An air tool for road work hangs from a robot's flange by one plate. Six M8 screws on an 80 mm circle pass through it and a 104 mm wide rotor above it; an air hose and three leads come down within 26 mm of the centre. Below, two upright plates, 12 mm thick and 80 mm wide, stand with their middles 129 mm either side of the centre, each with two M6 threads 18 mm apart. A camera, 200 × 44 mm, has two M6 threads 160 mm apart, on a line 78 mm to one side. The tool weighs about 17 kg, centred 200 mm below, and may be held in any direction. 400 tools are built a year.

With the tool held level, its weight gives 17 × 9.81 × 0.2 = 33 N m, which the two uprights pass on as 128 N each. At the flange screws, 94 mm further in, that is 12 N m on a 12 mm section: about 4 MPa. Stiffness counts more than strength, and weight at the flange costs payload, so 12 mm of 6061-T6 is right.

Flat bar needs only sawing to 270 × 150 mm and one set-up for all holes. The length brings the uprights flush with its ends. The width is off centre: 50 mm on one side, just inside the rotor's edge, and 100 mm on the other, to cover the camera. A 60 mm hole lets hose and leads through. Clearance holes of 9 and 6.6 mm take the M8 and M6 screws.

The model, in build123d:

```python
"""Head plate."""

import math
from collections import namedtuple
from build123d import *

UP = (Align.CENTER, Align.CENTER, Align.MIN)
PITCH = {3: 0.5, 4: 0.7, 5: 0.8, 6: 1, 8: 1.25, 10: 1.5, 12: 1.75, 16: 2, 20: 2.5}
Holes = namedtuple("Holes", "face points d depth kind through pitch", defaults=("drill", False, None))  # kind: drill, tap, ream or flat


def polar(radius, angle):
    return radius * math.cos(math.radians(angle)), radius * math.sin(math.radians(angle))


def ring(diameter, count, start=0.0):
    return [polar(diameter / 2, start + 360 * k / count) for k in range(count)]


def grid(xs, ys):
    return [(x, y) for x in xs for y in ys]


REAM_STOCK = 0.3
TOOL_BOLTS = ring(80, 6, 30)
HEAD_PLATE = (270, 150, 12)
HEAD_PLATE_Y = -25
SIDE_PLATE = (12, 80, 110)
SIDE_X, SIDE_SCREWS = (HEAD_PLATE[0] - SIDE_PLATE[0]) / 2, (-9, 9)
CAMERA_Y = -78
CAMERA_SCREWS = grid((-80, 80), (CAMERA_Y,))
HEAD_PLATE_HOLES = dict(lines=Holes(Plane.XY.offset(HEAD_PLATE[2]), [(0, 0)], 60, HEAD_PLATE[2], "flat", True),
                        flange=Holes(Plane.XY.offset(HEAD_PLATE[2]), TOOL_BOLTS, 9, HEAD_PLATE[2], through=True),
                        others=Holes(Plane.XY.offset(HEAD_PLATE[2]), grid((-SIDE_X, SIDE_X), SIDE_SCREWS) + CAMERA_SCREWS, 6.6, HEAD_PLATE[2], through=True))


def drill_size(holes):
    """The stock drill that goes before a tap or a reamer."""
    if holes.kind not in ("tap", "ream"):
        return holes.d
    core = holes.d - (REAM_STOCK if holes.kind == "ream" else holes.pitch or PITCH[holes.d])
    return round(core, 1) if core < 13 else round(core * 2) / 2


def drilled_depth(holes):
    """How far the drill's full diameter goes: past the thread or the reamed length."""
    return holes.depth + {"tap": 2.5 * (holes.pitch or PITCH.get(holes.d, 0)), "ream": 1.5}.get(holes.kind, 0) * (not holes.through)


def drill(*patterns):
    """Holes; a blind one ends in its drill's point."""
    cutters = []
    for h in patterns:
        r, deep = h.d / 2, drilled_depth(h)
        core, full = drill_size(h) / 2, deep if h.kind == "ream" else h.depth
        if h.through or h.kind == "flat":
            end = [(r, -h.depth - h.through), (0, -h.depth - h.through)]
        else:
            end = list(dict.fromkeys([(r, -full), (core, -full), (core, -deep), (0, -deep - 0.6 * core)]))
        cutter = Solid.revolve(Face(Wire.make_polygon([(u, 0, v) for u, v in [(0, 1), (r, 1), *end]])), 360, Axis.Z)
        cutters += [cutter.moved(h.face.location * Pos(*p)) for p in h.points]
    add(cutters, mode=Mode.SUBTRACT)


size = HEAD_PLATE
holes = HEAD_PLATE_HOLES.values()
y = HEAD_PLATE_Y

with BuildPart() as piece:
    with Locations((0, y, 0)):
        Box(*size, align=UP)
    drill(*holes)

result = piece.part
```
